A gantry carries its electrical cabinet on two arms behind its beam. The cabinet is 1,400 mm long, 380 mm deep and 730 mm high, and weighs about 130 kg when fitted out. Design its lower shell: the floor with the lower part of the wall that faces the beam.

Datum: the floor's underside, at the beam side and the outside of the left end sheet, seen from the beam.

- The arms have M8 threads at 195 and 1,195 mm along, and 100 and 300 mm deep. They are welded, so expect them 1 mm out.
- End sheets, 2 mm thick, close both ends. A roof shell with the upper wall meets this one 437 mm up.
- Two cable seals, 490 × 32 and 420 × 32 mm, sit in the wall 90 mm up, centred 313 and 1,065 mm along.
- The doors are at the back. Their foam seal presses on a flat upright face, 6 to 22 mm up and 378 mm deep.
- Dust must stay out. 12 a year.

One folded sheet gives floor, wall and door sill without a seam where dust could enter. I use 2 mm DC01, laser-cut flat with all openings, then bent twice to give a wall 437 mm high, a floor 378 mm deep and a lip 32 mm high at the back.

The lip does two jobs. It stiffens the floor's free edge, and it gives the door seal its face: above the bend it is flat from 5 mm upwards, and the seal needs 6 to 22 mm.

The length is 1,396 mm, so the shell fits between the two end sheets, to which it is welded.

The four bolt holes are 11 mm for M8, which takes up the arms' welding error. Both seal openings have 5 mm corners and are cut in the flat, where their position is exact.

The model, in FreeCAD:

```python
"""Cabinet base. The brief's datum lies at x = 705, y = 600, z = 85; x runs along, y deep and z up. The shell starts 2 mm along, behind the end sheet."""

import FreeCAD as App
import Part
from FreeCAD import Vector

CLEAR = {4: 4.5, 5: 5.5, 6: 6.6, 8: 9, 10: 11, 12: 13.5, 16: 17.5, 20: 22.5}
SHEET, SHEET_R = 2, 3  # covers and cabinet: thickness, inside radius


def grid(us, vs):
    return [(u, v) for u in us for v in vs]


LEG_TOP = 1005
LEG_CAP_T = 20
LEVEL = 1000
BEAM_BASE = LEG_TOP + LEG_CAP_T - LEVEL
WAY_Z = 175
BRACKET = 60
CABINET_ARMS = (900, 1900)
BRACKET_TOP = BEAM_BASE + BRACKET
CABINET_X, CABINET_Y, CABINET_Z, CABINET_SEAM, CABINET_LIP = (705, 2105), (600, 980), (BRACKET_TOP, 815), 522, 32
CABINET_BOLTS = grid(CABINET_ARMS, (700, 900))
ENTRY = (32, 5)  # height and corner of the cable entries
ENTRIES = {  # middle, length
    "Long entry grommet": (1018, 490),
    "Short entry grommet": (1770, 420)}


(x0, x1), (y0, y1), z0 = CABINET_X, CABINET_Y, CABINET_Z[0]
length_x = x1 - x0 - 2 * SHEET

# The section of the folded sheet: down the inside of the front, along the floor, up the lip and back outside
walls = [(y0 + SHEET, CABINET_SEAM), (y0 + SHEET, z0 + SHEET), (y1 - 2 * SHEET, z0 + SHEET), (y1 - 2 * SHEET, z0 + CABINET_LIP)]
others = [(y0, CABINET_SEAM), (y0, z0), (y1 - SHEET, z0), (y1 - SHEET, z0 + CABINET_LIP)]
points = [Vector(x0 + SHEET, y, z) for y, z in walls + others[::-1]]
part = Part.Face(Part.makePolygon(points + points[:1])).extrude(Vector(length_x, 0, 0))

# Inside and outside of the two bends
for z, r in ((z0 + SHEET, SHEET_R), (z0, SHEET_R + SHEET)):
    bends = [e for e in part.Edges if abs(e.BoundBox.XLength - length_x) < 0.01 and abs(e.CenterOfMass.z - z) < 0.01]
    part = part.makeFillet(r, bends)

cuts = []
for x, y in CABINET_BOLTS:
    cuts.append(Part.makeCylinder((CLEAR[8] + 2) / 2, SHEET + 2, Vector(x, y, z0 - 1)))

for x, length in ENTRIES.values():
    entry = Part.makeBox(length, SHEET + 2, ENTRY[0], Vector(x - length / 2, y0 - 1, WAY_Z - ENTRY[0] / 2))
    corners = [e for e in entry.Edges if e.BoundBox.XLength < 0.01 and e.BoundBox.ZLength < 0.01]
    cuts.append(entry.makeFillet(ENTRY[1], corners))

result = part.cut(cuts)
Part.show(result)
```
